A sliding tube in a drone's arm must not turn, and must stop at both ends of its stroke; one small key does both. Heights are from the tube's axis. The key sits on a plastic seat at 12.5 mm, passes a 7 mm hole in the tube's wall, and runs in a slot 7.05 mm wide in the fixed guide, whose wall lies between 16 and 17.5 mm. A button-head M3 x 10 screw, its head 5.7 mm wide and 1.65 mm high, holds it down. Screw and key pass under a bridge at 19.5 mm. A hard pull by hand against the slot's end puts about 150 N on it. Damp air can reach it. The workshop needs 240 a year.

The fit decides how upright the motor stands. At 6.98 mm the key has 0.07 mm of play in the slot, which at a radius of about 16.5 mm lets the arm turn only a quarter of a degree. It also enters the tube's 7 mm hole without force; the 0.02 mm of play there adds 0.08 degrees, which makes about a third of a degree in all.

I turn it as a plain sleeve from 303 stainless steel, which resists damp and wears less than the aluminium slot. A round key needs no alignment when it is fitted, and it matches the slot's round ends.

The length of 4.8 mm brings its top to 17.3 mm, just below the guide's outside, and the screw's head then clears the bridge by 0.55 mm. After the 0.3 mm chamfer about 1 mm of full contact remains, so a 150 N pull gives some 21 MPa. The bore is 3.4 mm for the screw.

The part in CadQuery (millimetres):

```python
"""Key. It pins the sliding tube to the plastic seat inside it, and runs in the guide's slot. z = 0 is the key's foot, 12.5 mm from the tube's axis; +z points outward"""

import cadquery as cq

KEY_D = 6.98
KEY_L = 4.8
CLEAR = {2.5: 2.9, 3: 3.4, 4: 4.5, 5: 5.5}

d = KEY_D
bore = CLEAR[3]
length = KEY_L

result = (
    cq.Workplane("XY")
    .circle(d / 2)
    .extrude(length)
    .faces("<Z or >Z")
    .edges()
    .chamfer(0.3)
    .faces(">Z")
    .workplane(origin=(0, 0, length))
    .hole(bore)
)
```
